Each stator tooth of a 400 V motor needs an insulating former for its coil. Radii are from the motor's axis.
- Tooth: 14.7 mm wide and 75 mm long along the shaft, with parallel sides from radius 53.4 to 73.1 mm. The former is pushed on from outside.
- Winding: 23 turns of 2 mm enamelled wire, 2.1 mm pitch, eight turns in the first layer. The wire's centreline may not bend tighter than 3 mm.
- Outside it, a yoke with a flat 32 mm wide at radius 73.08 mm.
- Beside it, equal formers at 30° to each side, with a 0.25 mm insulating sheet midway.
- Behind the tooth, a circuit board rests on the former, 12 mm from the tooth's end.
- In front, a steel plate 11 mm from the tooth's end, out to radius 58 mm.
- Winding at 145 °C; impregnated with varnish.
- 144,000 a year.

At 145 °C, with varnish and a winder's pull on thin walls, I take PPS with 40 % glass, injection moulded. The mould parts along the tooth's middle plane and one slide forms the window.

The window is 14.9 x 75.5 mm at the outer end and widens by 0.5° a side toward the end that goes on first. That is the slide's draft and also the lead-in. Side walls are 0.9 to 1.1 mm, which leaves the slot to copper. The ends are about 2 mm thick and have 2 mm corner radii, so the wire's centreline bends at 3 mm.

The cheeks are 1.1 mm thick at the parting plane, thinned by the draft to 0.8 mm at their sides, and 16.9 mm apart: eight turns take 16.8. The inner cheek stands 9 mm past the tooth's ends, clear of the steel plate, and its sides slope at 15° along the insulating sheet, each set back 0.1 mm from it. Two neighbouring formers so leave 0.45 mm for the 0.25 mm sheet. If their sides touched it, they would leave exactly 0.25 mm, and nothing for moulding tolerance. The outer cheek stands 12 mm past, where the board rests, and is 32 mm wide like the yoke's flat.

The model, in build123d:

```python
"""Bobbin. Lies with x along its tooth and y along the shaft."""

import math
from build123d import *

DRAFT = 1
SHEET_T = 0.5
SHEETS = 150
STACK_L = SHEET_T * SHEETS
TEETH = 12
TOOTH_W, TOOTH_FOOT, TOOTH_HEAD, YOKE_FLAT = 14.7, 53.8, 73.1, 16
BOBBIN_WALL, BOBBIN_PLAY, BOBBIN_END_PLAY, BOBBIN_NOSE, BOBBIN_CHEEKS, BOBBIN_DRAFT = 1.1, 0.1, 0.25, 2.5, (9, 12), 0.5
WIRE_D = 2
WIRE_BEND = 3
SEPARATOR_T, SEPARATOR_PLAY = 0.25, 0.1  # the play is on each side of the sheet, for moulding tolerance


def lean(height, angle=DRAFT):
    return height * math.tan(math.radians(angle))


def slot_limit(y):
    """How far from its tooth's middle a bobbin may reach at height y: to the separator, less the play."""
    half = math.radians(180 / TEETH)
    return (y * math.sin(half) - SEPARATOR_T / 2 - SEPARATOR_PLAY) / math.cos(half)


BOBBIN_IN, BOBBIN_OUT = TOOTH_FOOT + BOBBIN_PLAY, TOOTH_HEAD - BOBBIN_PLAY
BOBBIN_SIDE = TOOTH_W / 2 + BOBBIN_PLAY + BOBBIN_WALL


def bobbin_window(reach=0):
    """The tooth's room in the bobbin, wider at the end that goes on first; reach draws it on past both cheeks."""
    with BuildPart() as window:
        with BuildSketch(Plane.YZ.offset(BOBBIN_OUT + reach)):
            Rectangle(STACK_L + 2 * BOBBIN_END_PLAY - 2 * lean(reach, BOBBIN_DRAFT), TOOTH_W + 2 * BOBBIN_PLAY - 2 * lean(reach, BOBBIN_DRAFT))
        extrude(amount=BOBBIN_IN - BOBBIN_OUT - 2 * reach, taper=-BOBBIN_DRAFT)
    return window.part


low, high, window = BOBBIN_IN + BOBBIN_WALL, BOBBIN_OUT - BOBBIN_WALL, bobbin_window()
slot_side = Plane((BOBBIN_IN, 0, slot_limit(BOBBIN_IN)), z_dir=(-lean(1, 180 / TEETH), 0, 1))
with BuildPart() as bobbin:
    with BuildSketch():
        with Locations(((low + high) / 2, 0)):
            Rectangle(high - low + BOBBIN_WALL, STACK_L + 2 * BOBBIN_NOSE)
    extrude(amount=BOBBIN_SIDE, taper=BOBBIN_DRAFT)
    fillet(bobbin.edges().group_by(Axis.Z)[-1].filter_by(Axis.X), WIRE_BEND - WIRE_D / 2)
    for inside, width, height in ((BOBBIN_IN, slot_limit(low), BOBBIN_CHEEKS[0]), (high, YOKE_FLAT, BOBBIN_CHEEKS[1])):
        with BuildSketch():
            with Locations((inside + BOBBIN_WALL / 2, 0)):
                Rectangle(BOBBIN_WALL, STACK_L + 2 * height)
        extrude(amount=width, taper=BOBBIN_DRAFT)
    split(bisect_by=slot_side, keep=Keep.BOTTOM)
    mirror(about=Plane.XY)
    add(window, mode=Mode.SUBTRACT)

result = bobbin.part
```
